- Carries the front roller of a 3 kg floor robot and swivels endlessly.
- Datum: floor under the swivel axis, z up.
- Above: a round well in the chassis, 40.4 mm across, with its roof at z 27. Its open rim rises from z 9 at the rear to about z 17 at the front. The fork runs against this roof.
- Swivel: fixed 4 mm steel stem. Its 7 mm head has its upper face at z 20.8.
- Roller: 18 mm diameter, 14 mm wide, axis 7 mm behind the swivel at z 9.
- Roller pin: 2 × 20 mm steel, knurled at one end.
- Loads: 15 N down, 20 N level at the roller.
- Door sills slide along under the robot and must not catch on the fork.
- Dust, hair, some water; no lubrication.
- 120,000 a year.

The fork turns dry on a steel stem and against a plastic roof, which points to acetal. It is injection moulded, with a side pin for the roller pin's holes.

A 38 mm disc fills the well to within 1.2 mm all round and leaves little room for hair. It is hollow underneath, with a 2 mm plate and a thin rim. A 9 mm neck bears on the roof, and a 4.25 mm bore runs on the stem.

Two cheeks, about 2.7 mm thick at the root, hang to z 4.5 with about 0.3 mm beside the roller. Their front edges slope at 46 degrees, so a sill's edge is led under the roller.

The pin is pressed into 1.95 mm holes. The combined load is 25 N, or 12.5 N per cheek. Over about 2 × 2.45 mm that is 2.6 MPa.

CAD program (build123d, mm):

```python
"""Caster fork."""

import math
from build123d import *

WALL = 2
DRAFT = 0.6
LEAD_IN = 0.4
TRAIL = 7
CASTER_D = 18
CASTER_WIDTH = 14
FORK_D = 38
FORK_Z = (17, 23)
CASTER_ROOF = 27
CHEEK_Z = 4.5


def outline(*steps):
    """A face through points; a pair of points is an arc through the first to the second."""
    edges, at = [], steps[0]
    for step in (*steps[1:], steps[0]):
        arc = isinstance(step[0], (tuple, Vector))
        end = step[1] if arc else step
        if (Vector(end) - Vector(at)).length > 1e-6:
            edges.append(Edge.make_three_point_arc(at, *step) if arc else Edge.make_line(at, end))
        at = end
    face = Face(Wire(edges))
    return face if face.normal_at().Z > 0 else -face


def rect(x0, x1, y0, y1, r=0):
    face = outline((x0, y0), (x1, y0), (x1, y1), (x0, y1))
    return face.fillet_2d(r, face.vertices()) if r else face


def disc(x, y, d):
    return Face(Wire.make_circle(d / 2, Plane((x, y, 0))))


INSIDE, OUTSIDE = -1, 1


def prism(face, z0, z1, draft=DRAFT):
    """The sketch extruded from z0 to z1, narrowing on the way by the draft."""
    solid = Solid.extrude(Pos(0, 0, z0) * face, (0, 0, z1 - z0))
    sides = [side for side in solid.faces() if abs(side.normal_at().Z) < 0.5]
    return solid.draft(sides, Plane((0, 0, z0), z_dir=(0, 0, z1 - z0)), draft) if draft else solid


def block(x0, x1, y0, y1, z0, z1, r=0, draft=DRAFT):
    return prism(rect(x0, x1, y0, y1, r), z0, z1, draft)


def slab(x0, x1, y0, y1, z0, z1, r=0):
    return block(x0, x1, y0, y1, z0, z1, r, 0)


def taper(length, draft=DRAFT):
    return abs(length) * math.tan(math.radians(draft))


def post(x, y, d, z0, z1, draft=DRAFT):
    foot = Plane((x, y, z0), x_dir=(1, 0, 0), z_dir=(0, 0, z1 - z0))
    return Solid.make_cone(d / 2, d / 2 - taper(z1 - z0, draft), abs(z1 - z0), foot) if draft else Solid.make_cylinder(d / 2, abs(z1 - z0), foot)


def rod(x, y, d, z0, z1):
    return post(x, y, d, z0, z1, 0)


def bore(x, y, d, mouth, end, draft=DRAFT):
    """A seat with a lead-in at its mouth."""
    neck = mouth + math.copysign(LEAD_IN, end - mouth)
    return Pos(x, y) * turned((0, mouth), (d / 2 + LEAD_IN, mouth), (d / 2, neck), (d / 2 - taper(end - neck, draft), end), (0, end))


def turned(*profile, angles=(0, 360)):
    """The profile (r, z) revolved about z."""
    return Solid.revolve(Rot(0, 0, angles[0]) * (Plane.XZ * outline(*profile)), angles[1] - angles[0], Axis.Z)


def across(face, y0, y1):
    """A sketch (x, z) extruded along y."""
    return Plane.XZ * prism(face, -y0, -y1, 0)


def common(first, second):
    return first.intersect(second).solids()[0]


def both(*solids):
    """The features and their mirror images on the other side of the robot."""
    return [*solids, *(solid.mirror(Plane.XZ) for solid in solids)]


def join(*solids):
    add(list(solids))


def cut(*solids):
    add(list(solids), mode=Mode.SUBTRACT)


def corners(solid, way=INSIDE):
    """The edges at which two faces of the solid meet in an inside corner, or in an outside one."""
    faces = {}
    for face in solid.faces():
        for edge in face.edges():
            faces.setdefault(edge, []).append((face.normal_at(edge @ 0.5), edge % 0.5))
    return ShapeList(edge for edge, sides in faces.items() if len(sides) == 2 and way * sides[0][0].cross(sides[1][0]).dot(sides[0][1]) > 0.5)


def level(edges, z):
    """Those of the edges that lie flat at the height z."""
    return ShapeList(edge for edge in edges if all(abs((edge @ t).Z - z) < 0.01 for t in (0, 0.5, 1)))


def eased(solid, r, mouth):
    """The solid with all its edges rounded but those at the height mouth."""
    edges = corners(solid, OUTSIDE)
    return solid.fillet(r, edges - level(edges, mouth))


def footed(solid, r, z, way=1):
    """The solid with a fillet round its foot, where it stands on a floor at the height z, or hangs from it (way -1)."""
    floor = slab(-200, 200, -200, 200, z, z - 20 * way)
    standing = floor.fuse(solid).solid()
    return standing.fillet(r, level(corners(standing), z)).cut(floor).solid()


PIN_D = 2
CHEEK_Y = CASTER_WIDTH / 2 + 0.3


def caster_pin_holes():
    return [across(disc(-TRAIL, CASTER_D / 2, PIN_D - 0.05), -CHEEK_Y - 3, CHEEK_Y + 3), across(disc(-TRAIL, CASTER_D / 2, PIN_D + 0.4), CHEEK_Y + 3, 50)]


low, high = FORK_Z
with BuildPart() as fork:
    join(post(0, 0, FORK_D, low, high), post(0, 0, 9, high, CASTER_ROOF))
    cut(eased(post(0, 0, FORK_D - 3.2, low, high - WALL), WALL / 2, low))
    # The cheeks slope, and lead a threshold's edge under the roller
    side = across(outline((-14, low), (-11, CHEEK_Z), (2, CHEEK_Z), (14, low), (25, low), (25, high), (-25, high), (-25, low)), -20, 20)
    join(*[common(common(cheek, side), rod(0, 0, FORK_D - 1, 0, high)) for cheek in both(footed(block(-25, 25, CHEEK_Y - 0.1, CHEEK_Y + 2.6, high - WALL, CHEEK_Z), WALL / 2, high - WALL, -1))])
    cut(bore(0, 0, 4.25, high - WALL, CASTER_ROOF), *caster_pin_holes())

result = fork.part
```
